A lift-out battery has a U-shaped tub of 1.9 mm aluminium, open at both ends, and this part closes an end. Two go into each battery, 300 a year in all.

Inside, the tub is 196.2 wide and 148.1 high from its floor to the lid's underside, and its lower bends have an inside radius of 3.2. The lid lies on top and is held only at the ends, by three M3 screws each, 12 mm in from the end's outer face, at the middle and 80 to each side. No one can reach under the lid once it is on. The cells go in from above, so nothing may reach more than 28 mm inward at the top.

The handles are on the lid, so the battery's 135 N hang from these screws. Someone lifting crookedly may put it all on one end.

The part has to close the tub and give the lid something to pull on. One sheet with one bend does both: 1.9 mm 5052, which welds to the tub, cut by laser and bent.

The whole part is 195.6 wide. At the tub's full 196.2 it would have no play, and a tub bent slightly narrow would jam it; 195.6 leaves 0.3 a side for the weld to fill. The upright is 148.1 high, exactly the tub's inside. Its lower corners are rounded to 3.5 and clear the tub's inside bends.

At the top a flange turns 24 mm inward and leaves the cells their way in. Three 4.2 mm holes in it take self-clinching M3 nuts, since nobody can hold a nut there and the sheet is too thin for a thread. If one end carries all 135 N, each screw pulls with 45 N, about 8 mm from the bend. Some 22 mm of the flange's width works at each screw and sees about 27 MPa. The sheet yields at about 190 MPa, which leaves plenty for a snatched lift.

The part in CadQuery (millimetres):

```python
"""Battery end."""

import cadquery as cq

SKIN_R = 3.2
LID_SCREWS = [(x, y) for x in (-176, 176) for y in (-80, 0, 80)]
CASE_L = 376
CASE_W = 200
CASE_H = 150
CASE_T = 1.9
CASE_FLANGE = 24
END_PLAY = 0.3  # on each side, for a tub bent slightly narrow; the weld fills it
CLINCH = {2.5: 4.2, 3: 4.2, 4: 5.4, 5: 6.4}


def angle_section(plane, leg, drop, t, r):
    """One bend, its outside corner at the origin: a leg along +x and one along -y."""
    return (
        cq.Workplane(plane)
        .moveTo(leg, 0)
        .lineTo(r + t, 0)
        .tangentArcPoint((0, -r - t), relative=False)
        .lineTo(0, -drop)
        .lineTo(t, -drop)
        .lineTo(t, -t - r)
        .tangentArcPoint((t + r, -t), relative=False)
        .lineTo(leg, -t)
        .close()
    )


end = (
    angle_section("XZ", CASE_FLANGE, CASE_H - CASE_T, CASE_T, CASE_T)
    .extrude(CASE_W / 2 - CASE_T - END_PLAY, both=True)
    .edges("|X and <Z")
    .fillet(SKIN_R + 0.3)
    .copyWorkplane(cq.Workplane("XY"))
    .pushPoints([(CASE_L / 2 + x, y) for x, y in LID_SCREWS[:3]])
    .hole(CLINCH[3], CASE_T)
)

result = end
```
